Please design the bar that joins the two side plates of a linear motor's magnet track and stands on the stage base. We need 400 a year, for dry indoor use.

Datum: middle of the track, base plane z = 0.

- Plates: 160 mm long. Each carries magnets 4.75 mm thick on 0.1 mm of glue. The gap between magnet faces must be 5.9 mm.
- Plate screws: M3 at x = ±16 and ±48, z = 3.5, entering 4.8 mm from each side.
- Dowels: 3 × 8 mm, m6, at x = ±72, z = 3.5, standing out 2 mm on each side.
- Stage screws: M3 right across at x = 0, ±32 and ±64, z = 3.5; or M3 from below at x = ±24 on the centre line, entering 6 mm at most.
- Above: a moving foot runs at z = 7.8, and can drop to 6.5 before it is guided.

The magnets pull each plate inwards with 390 N at z = 21.35.

The gap decides the width: 5.9 + 2 × (4.75 + 0.1) = 15.6 mm. I mill the bar from mild steel, then grind the sides, because any error there goes straight into the gap. Nickel plating keeps off rust.

The height is 6.4 mm, which stays under the foot even when it has dropped to 6.5. The length is 159.2 mm, 0.4 mm short at each end, so the bar never stands proud of the plates.

The plates lever about the bar's top edge, 2.9 mm above the screws: 390 × 14.95/2.9/4 = 500 N a screw. M3 threads 6 mm deep from each side take that.

The dowel holes are reamed to 2.98 mm for a press fit. The stage's cross screws pass through 3.4 mm holes.

A 6.4 mm bar has no room for a blind tapped hole from below, so the tapping drill runs through. The thread stops at 6 mm, and an over-long screw jams there before it can reach the foot.

CAD program (CadQuery, mm):

```python
"""Spacer. The bar between the plates; its ground width sets the air gap."""

import cadquery as cq

WIDTH = 22
POLE_PITCH = 16
M3, M3_PITCH, M3_CLEAR = 3, 0.5, 3.4  # ISO metric coarse
POLES = 10
TRACK_L = POLES * POLE_PITCH
PLATE_T = 3.2
HOLE_Z = 3.5
MOUNT_X = [k * 2 * POLE_PITCH for k in range(-2, 3)]  # the host's M3 screws pass right through
SCREW_X = [x + POLE_PITCH for x in MOUNT_X[:-1]]
SPACER_L, SPACER_W, SPACER_H = TRACK_L - 0.8, WIDTH - 2 * PLATE_T, 6.4
BASE_HOLE_X, BASE_THREAD = [-24, 24], 6  # for the host's M3 screws from below, which may enter this far and no further
DOWEL_X = 72
DOWEL_PRESS = 2.98
SCREW_THREAD = 6  # in the spacer, from each side

front = cq.Workplane("XZ", origin=(0, -SPACER_W / 2, 0))
back = cq.Workplane("XZ", origin=(0, SPACER_W / 2, 0))
screws = [(x, HOLE_Z) for x in SCREW_X]
base_holes = [(x, 0) for x in BASE_HOLE_X]

spacer = (
    cq.Workplane("XY")
    .box(SPACER_L, SPACER_W, SPACER_H, centered=(True, True, False))
    .copyWorkplane(front)
    .pushPoints([(x, HOLE_Z) for x in MOUNT_X])
    .hole(M3_CLEAR)
    .pushPoints(screws)
    .hole(M3 - M3_PITCH)
    .pushPoints(screws)
    .hole(M3, SCREW_THREAD)
    .pushPoints([(side * DOWEL_X, HOLE_Z) for side in (-1, 1)])
    .hole(DOWEL_PRESS)
    .copyWorkplane(back)
    .pushPoints(screws)
    .circle(M3 / 2)
    .cutBlind(SCREW_THREAD)
    # the thread ends inside the bar, so an over-long screw jams 1.8 short of the foot
    .copyWorkplane(cq.Workplane("XY"))
    .pushPoints(base_holes)
    .circle(M3 / 2)
    .cutBlind(BASE_THREAD)
    .pushPoints(base_holes)
    .circle((M3 - M3_PITCH) / 2)
    .cutThruAll()
)

result = spacer
```
